Six springy plastic straps, 0.5 thick and 9.4 wide at this end, run from a robot's wrist to its cuff, and one part on the wrist's flat rear face, 58 across, has to hold them all. Measured from the wrist's axis and from the top, four straps lie flat on that face at 90 and 132 degrees to each side, with their ends at 13 radius and an M2 thread behind each at 16 radius. The other two lie along the axis at 51 degrees to each side and 25 radius; they slide in and out there by 25 mm, but their 13 mm wide heads must stay inside. On the thumb's side a block stands up to 4 mm proud of the face, from 28 radius outward and between 17 and 37 degrees. A 16 mm tube passes through the middle, each strap pulls with less than 1 N, and one part is needed a year.

One flat ring can do both jobs, so I cut it from 2 mm black acrylic by laser. With pulls under 1 N, acrylic is strong enough, and it needs no finishing.

The ring is 40 outside and 24 inside. That clears the tube and covers the strap ends, which begin at 13 radius. Four 2.2 mm holes at 16 radius take the clamp screws, in the middle of the 8 mm band.

For the sliding pair, two ears 16 wide reach out to 26.5 radius. Their corners lie at 27.7 radius, which clears the block by 0.3 mm. Each has a notch 10.2 wide, open outward, with its floor at the strap's inner face. The 9.4 mm tail slides through with 0.4 mm a side; the 13 mm head catches by 1.4 mm a side.

The model, in build123d:

```python
"""Clamp ring. Clamps four straps; its notched ears guide the tails of the other two, and their heads can't pass."""

import math
from build123d import *

M2_HOLE = 2.2
THIN = 2
STRAP_T = 0.5
FAST_ANGLES = (90, 132, -132, -90)
UPPER_ANGLES = (51, -51)
TAIL_R = 25
STRAP_SCREW_R = 16
RING_OD, RING_ID, EAR_W, EAR_R, EAR_NOTCH = 40, 24, 16, 26.5, 10.2


def polar(radius, angle, about=(0, 0)):
    return about[0] + radius * math.cos(math.radians(angle)), about[1] + radius * math.sin(math.radians(angle))


def discs(points, diameter, mode=Mode.ADD):
    with Locations(*points):
        Circle(diameter / 2, mode=mode)


def holes(points, diameter):
    discs(points, diameter, Mode.SUBTRACT)


with BuildPart() as ring:
    with BuildSketch():
        Circle(RING_OD / 2)
        with Locations(*[Rot(0, 0, -angle) for angle in UPPER_ANGLES]):
            Rectangle(EAR_W, EAR_R, align=(Align.CENTER, Align.MIN))
            with Locations((0, TAIL_R - STRAP_T / 2)):
                Rectangle(EAR_NOTCH, EAR_R, align=(Align.CENTER, Align.MIN), mode=Mode.SUBTRACT)
        Circle(RING_ID / 2, mode=Mode.SUBTRACT)
        holes([polar(STRAP_SCREW_R, 90 - angle) for angle in FAST_ANGLES], M2_HOLE)
    extrude(amount=THIN)

result = ring.part
```
